A driverless truck charges itself by driving up to a station whose sprung contacts press on two bare conductors in its flank, thousands of times over its life, at 80 A; this part is one of those conductors. The pair sits 52 mm apart, centre to centre, on an insulating block 155 mm wide, whose face stands 6 mm above the conductors' seat. From the conductor's centre, an M8 screw clamps a copper post of 16 mm diameter against its back, and two M4 screws, 45 mm to either side, hold it to the block. Nothing may stand in the way of the station's contacts. 800 a year.

Docking is never exact, so the contact surface should be long. I make it a flat copper bar, 130 × 24 mm, which leaves 28 mm of insulation between the pair.

The thickness is 8 mm for two reasons. It brings the face 2 mm proud of the block, so the station touches copper first. It also takes the countersunk M8 head and leaves 3.5 mm of copper beneath to clamp on. All three screws are countersunk, so nothing catches a contact.

The current passes straight from bar to post over a ring of about 137 mm², or 0.6 A/mm², so heating in the bar is no concern.

The bar is laser cut with 5 mm corners, countersunk, tumbled to take off burrs, and plated with 10 µm of nickel, because bare copper would tarnish and raise the contact resistance.

The model, in build123d:

```python
"""Charging bar."""

from build123d import *

BAR_L = 130
BAR_W = 24
BAR_T = 8
BAR_SCREWS = 90
CLEAR = {3: 3.4, 4: 4.5, 5: 5.5, 6: 6.6, 8: 9, 10: 11, 12: 13.5, 14: 15.5, 16: 17.5}  # ISO 273


def rectangle(x0, x1, y0, y1, radius=0, mode=Mode.ADD):
    with Locations(((x0 + x1) / 2, (y0 + y1) / 2)):
        if radius:
            RectangleRounded(abs(x1 - x0), abs(y1 - y0), radius, mode=mode)
        else:
            Rectangle(abs(x1 - x0), abs(y1 - y0), mode=mode)


def block(x0, x1, y0, y1, z0, z1, radius=0, mode=Mode.ADD):
    with BuildSketch(Plane.XY.offset(z0)) as base:
        rectangle(x0, x1, y0, y1, radius)
    extrude(base.sketch, amount=z1 - z0, mode=mode)


drilled = True

with BuildPart() as bar:
    block(-BAR_L / 2, BAR_L / 2, -BAR_W / 2, BAR_W / 2, 0, BAR_T, 5)
    for x, size in ((-BAR_SCREWS / 2, 4), (0, 8), (BAR_SCREWS / 2, 4)) if drilled else ():
        with Locations((x, 0, BAR_T)):
            CounterSinkHole(CLEAR[size] / 2, 1.12 * size, counter_sink_angle=90)  # ISO 10642

result = bar.part
```
